This is the grip by which a user undoes a filter cover, with bare fingers and no tool.
- It is fixed for good to an M4 steel bolt. The bolt's knurled head, 6.4 mm across, lies between 2.2 and 5.4 mm above the cover.
- Its base bears on the flat cover round a 5.7 mm recess, which holds an O-ring.
- Finger torque is 0.2 N m.
- Air pressure under the cover can push outward with 230 N, which passes through this part into the bolt head.
- The unit is 16 mm thick, and nothing may stand out beyond its sides.
- Indoors, 5 to 50 °C.
- Yearly need: 30,000.

Moulding the knob straight over the bolt saves a joint, and PA6-GF30 is strong enough to be that joint. The 230 N presses on the ring under the bolt head, 19.6 mm², at 12 MPa. It shears the 2.2 mm of plastic below the head at about 5 MPa.

The base is 12 mm across, which leaves 2 mm to each side of the unit and a broad ring to bear on the cover. From there the knob narrows to 9.3 mm at a height of 7.8 mm. The slope lets it leave the mould, and 2.4 mm of plastic still covers the head.

Ten flutes, 1.2 mm wide and about 0.5 mm deep, give the fingers hold. They run out through the top, so they draw with the mould and need no slides. They stop 2.2 mm above the base, which keeps the bearing rim whole.

CAD program (build123d, mm):

```python
"""Knob."""

from build123d import *

KNOB_D, KNOB_TOP_D, KNOB_H, FLUTES = 12, 9.3, 7.8, 10
BOLT_D = 4
BOLT_L = 38.5
BOLT_HEAD_D = 6.4
BOLT_HEAD_H = 3.2
BOLT_SUNK = 2.2
CUT = Mode.SUBTRACT


def span(size, middle=0):
    return middle - size / 2, middle + size / 2


def raise_sketch(outline, axis, start, end, taper=0, mode=Mode.ADD):
    """Extrudes a sketch of (y, z), (x, z) or (x, y) along x, y or z; with a taper it narrows toward its end."""
    plane = {"x": Plane.YZ.offset(start), "y": Plane.XZ.offset(-start), "z": Plane.XY.offset(start)}[axis]
    way = Vector(0, 0, 1 if (end > start) != (axis == "y") else -1)
    features = []
    for face in outline.faces():
        with BuildPart(mode=Mode.PRIVATE) as feature:
            extrude(face, amount=abs(end - start), dir=way)
            if taper:
                draft(feature.faces().filter_by(Axis.Z, reverse=True), Plane((0, 0, 0), z_dir=way), taper)
        features.append(plane * feature.part)
    add(features, mode=mode)


def profile(axis, start, end, corners, taper=0, mode=Mode.ADD):
    with BuildSketch() as outline:
        Polygon(*corners, align=None)
    raise_sketch(outline, axis, start, end, taper, mode)


def turn(corners, mode=Mode.ADD):
    """Revolves (diameter, height) corners about z."""
    with BuildSketch(Plane.XZ) as section:
        Polygon(*[(d / 2, z) for d, z in corners], align=None)
    revolve(section.sketch, Axis.Z, mode=mode)


def make_draw_bolt():
    """M4; its knurled head lies in the knob, whose base is at z = 0"""
    tip = BOLT_SUNK - BOLT_L
    with BuildPart() as bolt:
        turn([(0, tip), (BOLT_D - 1, tip), (BOLT_D, tip + 0.5), (BOLT_D, BOLT_SUNK), (BOLT_HEAD_D, BOLT_SUNK),
              (BOLT_HEAD_D, BOLT_SUNK + BOLT_HEAD_H), (0, BOLT_SUNK + BOLT_HEAD_H)])
    return bolt.part


with BuildPart() as knob:
    turn([(0, 0), (KNOB_D, 0), (KNOB_D, 0.9), (KNOB_TOP_D, KNOB_H), (0, KNOB_H)])
    with BuildPart(mode=Mode.PRIVATE) as flute:
        profile("y", *span(1.2), [(KNOB_D / 2 - 0.75, 2.2), (KNOB_D, 2.2), (KNOB_D, KNOB_H), (KNOB_TOP_D / 2 - 0.5, KNOB_H)])
    with PolarLocations(0, FLUTES, start_angle=90):
        add(flute.part, mode=CUT)
    add(make_draw_bolt(), mode=CUT)

result = knob.part
```
